Chips on the bed must not get up between a carriage leg and the rail. Design the strip that closes this gap along the carriage. Heights are from the bed, widths from the rail's centreline.

- Rail: a 45° flank rises inward from width 10 at height 4 to width 6.6 at height 7.4. It slides past at up to 2 m/s.
- Leg: inner face at 14 below height 5.6; above that a slot, 1 high, runs out to 15.2 under a ceiling at 6.6. The slot continues through both end caps.
- A ball retainer's foot lies above the strip, from height 5.6 to 6.5, out to 12.9.
- End seals stand 69.5 apart; leave no gap at them.
- Nothing may hang below height 4.6.

Drag matters: aim for about 1 N on the rail. Oil, grease and coolant mist, 0 to 60 °C. Two per carriage; 200,000 a year.

One constant section does the whole job, so I mould it in TPU, which resists oil and wear and is springy enough for a lip.

A tongue 0.9 thick fills the leg's slot out to 15.2 and holds the strip along its full 69.5 length, from one end seal to the other. Inside it, a shelf at height 5.6 carries the retainer's foot, which stops the strip from tipping up.

The lip reaches 3.0 from the shelf toward the rail and thins from 0.7 to 0.45. Its tip overlaps the flank by 0.2, measured square to it, so the rail bends it upward into the free space under the retainer. I estimate a little over 1 N, to be tested.

The underside is flat at 4.6, which keeps the bed clearance. The mould parts along it, then steps up to the tongue's outer edge: the tongue overhangs by 1.2, and a flat parting would trap it.

The part in build123d (millimetres):

```python
"""Bottom seal. One section from end seal to end seal, held by its tongue in the leg and both caps. Its lip wipes the flank of the rail's foot."""

import math
from build123d import *

RAIL_W = 20
FOOT_H = 4
BODY_L = 50.5
BOTTOM = 4.6
STEP_X = 14
STEP_Z = 6.6
SLOT_X, SLOT_H, SLOT_R = 15.2, 1, 0.3  # holds a bottom seal's tongue
CAP_T = 9.5
FIT = 0.1
SHELF_X, NECK_X = 12.1, 13  # between these the lower retainer's foot lies on the bottom seal
BLADE_ROOT, BLADE_TIP = 0.7, 0.45  # the bottom seal's lip, which the rail bends up with a little over 1 N in all
LIP_PRESS = 0.2
END = BODY_L / 2
SLOT_Z = STEP_Z - SLOT_H
BLADE_X = RAIL_W / 2 + FOOT_H - BOTTOM - LIP_PRESS * math.sqrt(2)  # the bottom seal's tip, on the flank of the rail's foot
FRONT = Plane.XZ  # sections are drawn here; they extrude toward -y


def seal_back():
    """Section of a bottom seal without its lip: a shelf for the lower retainer, a neck, and the tongue."""
    with BuildSketch() as back:
        Polygon((SHELF_X, BOTTOM), (STEP_X, BOTTOM), (STEP_X, SLOT_Z + FIT), (SLOT_X, SLOT_Z + FIT), (SLOT_X, STEP_Z), (NECK_X, STEP_Z),
                (NECK_X, SLOT_Z), (SHELF_X, SLOT_Z), align=None)
        fillet(back.vertices().group_by(Axis.X)[-1], SLOT_R)
    return back.sketch


with BuildPart() as seal:
    with BuildSketch(FRONT):
        Polygon((BLADE_X, BOTTOM), (SHELF_X, BOTTOM), (SHELF_X, BOTTOM + BLADE_ROOT), (BLADE_X, BOTTOM + BLADE_TIP), align=None)
        add(seal_back())
    extrude(amount=END + CAP_T, both=True)

result = seal.part
```
